This part joins a gearmotor's shaft to a robot's wheel, and 3,200 are needed a year. Measured outward from the gearbox face, a boss with its clip ends at 6.7 mm. The 6 mm steel shaft ends at 21 mm, and its last 12 mm have a flat that leaves 5.5 mm. The wheel has a socket for a 12 mm hexagon, 6 mm deep, with its floor at 37 mm; an axial M4 screw through the wheel reaches 8.2 mm past that floor. In use the torque is 0.91 N m, at stall 1.77 N m, and the wheel's load of up to 45 N acts at 44 mm, with up to 43 N sideways at 64 mm radius in a skid. Wheels get changed by users, and dew and grit reach the part.

Between the clip and the socket's floor there is room for a length of 30 mm, with 0.3 mm left at the clip. I turn the part from 16 mm brass bar: brass cuts quickly at 3,200 a year, and does not rust onto the steel shaft in the dew.

The first 13 mm stay round at 16 mm. There the wall beside the 6 mm bore is 5 mm thick, enough for a whole M4 x 5 set screw; on the 12 mm hexagon it would be 3 mm, and the screws would stand out. Two screws face each other 7 mm from the end. One bears on the shaft's flat, the other on its round back.

The bore is 15 mm deep and takes 14 mm of shaft. The rest is milled to the hexagon, with a 0.9 mm chamfer to find the socket. Its end has an M4 thread 11 mm deep, more than the wheel's screw can reach.

The model, in build123d:

```python
"""Coupling: z runs outward from its inner end, which lies 7 mm from the gearbox face."""

from build123d import *

M4 = 4
HEX_AF = 12
LEAD_IN = 0.5
COUPLING_L = 30
COUPLING_BORE, COUPLING_DEPTH = 6, 15
COUPLING_ROUND_D, COUPLING_ROUND_L = 16, 13
COUPLING_CORNERS_D, COUPLING_CHAMFER = 13.6, 0.9  # over the hexagon's corners, and its lead-in
COUPLING_THREAD_L, M4_CORE, M4_MOUTH = 11, 3.3, 4.6
SET_SCREW_Z = 7


def coupling_profile():
    """Radius and z of the turned outside: the collar for the set screws, the round that the hexagon is milled on, and its lead-in."""
    r, corners = COUPLING_ROUND_D / 2, COUPLING_CORNERS_D / 2
    collar = [(r - LEAD_IN, 0), (r, LEAD_IN), (r, COUPLING_ROUND_L - LEAD_IN), (r - LEAD_IN, COUPLING_ROUND_L)]
    return [*collar, (corners, COUPLING_ROUND_L), (corners, COUPLING_L - COUPLING_CHAMFER), (corners - COUPLING_CHAMFER, COUPLING_L)]


with BuildPart() as coupling:
    with BuildSketch(Plane.XZ):
        Polygon(*coupling_profile(), (0, COUPLING_L), (0, 0), align=None)
    revolve(axis=Axis.Z)
    with BuildSketch(Plane.XY.offset(COUPLING_ROUND_L)):
        Circle(COUPLING_ROUND_D)
        RegularPolygon(HEX_AF / 2, 6, major_radius=False, mode=Mode.SUBTRACT)
    extrude(amount=COUPLING_L, mode=Mode.SUBTRACT)
    with Locations(Plane.YX):
        CounterSinkHole(COUPLING_BORE / 2, COUPLING_BORE / 2 + LEAD_IN, COUPLING_DEPTH, 90)
    with Locations((0, 0, COUPLING_L)):
        CounterSinkHole(M4 / 2, M4_MOUTH / 2, COUPLING_THREAD_L, 90)
        Hole(M4_CORE / 2, COUPLING_L)
    with Locations((0, 0, SET_SCREW_Z)):
        Cylinder(M4 / 2, 2 * HEX_AF, rotation=(90, 0, 0), mode=Mode.SUBTRACT)

result = coupling.part
```
